Whatever leaks from the pump, port block and mixer inside the tower of a bench chromatography instrument (water, alcohols, heptane, ethyl acetate) must be caught and shown to a leak sensor; 800 pans a year. From the tower's front right corner on the bench (x right, y back, z up, mm), the pan lies on a base at z=16.5, between x=-105 and -5, y=28 and 379, and below z=33, or z=31.5 under the pump's gradient valve, which hangs over the right rim at y=336 to 342; two nuts, 11 mm across and 4 high, stand up from the base at x=-36, y=38 and x=-24, y=358, and the studs of the instrument's feet end 0.5 mm above them. The units stand on it at z=18.5, with M4 screws from below: the pump, 60x120 mm and 46 N, at x=-72 and -28, y=183 and 280, the block, 16x35, at x=-18, y=54 and 70, and the mixer, 30x44, at x=-45, y=123 and 147; the sensor, 26 mm across, sits at x=-80, y=315 and clips to a 3 mm peg 19 mm to its right. From z=33 up, the pump's head and the block reach over the pan's right rim and out through the side panel to x=2; the block's feed fitting drips at x=-9, y=77 to 94.

PP stands spills of these solvents, and moulding gives a tight trough with peg and hoods in one piece.

The floor is 2 mm thick, which just fills the height between base and units. Their screws pass through it in eight 4.5 mm holes and clamp it tight round each one, so the pan needs no fixing of its own.

Two nuts would keep the floor off the base. Over each stands a closed hood, 15 mm across and 7 high, with 5 mm of room inside for the 4 mm nut and the 0.5 mm of stud above it; a plain hole there would let the liquid out.

The rim ends at z=31, 2 mm below the pump's head and the block but only 0.5 mm below the gradient valve, so it must not warp up by more than that there. Inside, 92 x 344 mm less 9,080 mm² of feet, at 12.5 mm depth, holds about 0.28 L. The sensor sits directly on the floor, so it gets wet long before the pan is full. Walls are 2 mm with 1 degree of draft, and the lower edge is rounded.

The pan does not catch every drop. What the outer fittings of head and block drip falls outside the tower, past pan and sensor, where the user must watch for it. Inside, the feed fitting drips only 0.5 mm within the rim's inner edge at x=-8.5, so from a flat rim part of a drop could run down outside. The top of the right wall therefore slopes inward at 45 degrees, from z=31 to z=29.3 at the inner edge, so that what lands on it runs in. Even a drop 5 mm across reaches no farther than the outer edge, x=-6.5. The outermost 0.3 mm stays flat, as a knife edge would fill badly in the mould.

CAD program (OpenSCAD, mm):

```openscad
// Drip pan.

$fn = 96;

T = 1.5;  // thickness of the base's sheet
BASE_Z = 15;
FLOOR_Z = BASE_Z + T;
PAN_X = [-103, -6.5];  // outside of the rim
PAN_Y = [29, 377];
PAN_H = 14.5;
PAN_T = 2;
PAN_Z = FLOOR_Z + PAN_T;
PAN_R = 6;
PAN_FILLET = 2.8;
RIM_LAND = 0.3;  // flat left outside the right wall's slope
DRAFT = 1;
M4_CLEAR = 4.5;
LEAK_PEG = 19;
PAN_LEAK = [-80, 315, PAN_Z];
PUMP_X = -50;
MIXER = [-45, 135];
FEET = [[-36, 38], [-24, 358]];
SCREWS = [
    for (x = [-22, 22], y = [183, 280]) [PUMP_X + x, y],  // pump
    for (y = [54, 70]) [-18, y],                          // block
    for (y = [-12, 12]) MIXER + [0, y]                    // mixer
];
eps = 0.01;

// Round post, r at height h, narrowing to a filleted foot at z = 0.
module corner(r, h, fillet, over = 0) {
    foot = r - h * tan(DRAFT);
    cx = foot + fillet * tan(DRAFT) - fillet / cos(DRAFT);
    steps = 16;
    rotate_extrude()
        polygon([
            [0, 0],
            for (i = [0 : steps])
                let (a = -90 + (90 - DRAFT) * i / steps)
                [cx + fillet * cos(a), fillet + fillet * sin(a)],
            [r + over * tan(DRAFT), h + over],
            [0, h + over]
        ]);
}

// The pan's block, drawn in by inset at the sides and the floor.
module body(inset, over = 0) {
    hull()
        for (x = [PAN_X[0] + PAN_R, PAN_X[1] - PAN_R], y = [PAN_Y[0] + PAN_R, PAN_Y[1] - PAN_R])
            translate([x, y, FLOOR_Z + inset])
                corner(PAN_R - inset, PAN_H - inset, PAN_FILLET - inset, over);
}

difference() {
    union() {
        difference() {
            body(0);
            body(PAN_T, eps);
        }

        // hoods over the feet's nuts
        for (p = FEET)
            translate([p[0], p[1], FLOOR_Z])
                cylinder(h = 7, r1 = 7.5, r2 = 7.35);

        translate(PAN_LEAK + [LEAK_PEG, 0, -eps])
            cylinder(h = 6 + eps, d = 3);
    }

    for (p = FEET)
        translate([p[0], p[1], FLOOR_Z - eps])
            cylinder(h = 5 + eps, r1 = 6, r2 = 5.85);

    for (p = SCREWS)
        translate([p[0], p[1], BASE_Z])
            cylinder(h = 10, d = M4_CLEAR, center = true);

    // slope on the right wall's top, which leads the feed fitting's drops in
    translate([PAN_X[1] - RIM_LAND, PAN_Y[1] - PAN_R, FLOOR_Z + PAN_H])
        rotate([90, 0, 0])
            linear_extrude(height = PAN_Y[1] - PAN_Y[0] - 2 * PAN_R)
                polygon([[1, 1], [-PAN_T, 1], [-PAN_T, -PAN_T]]);
}
```
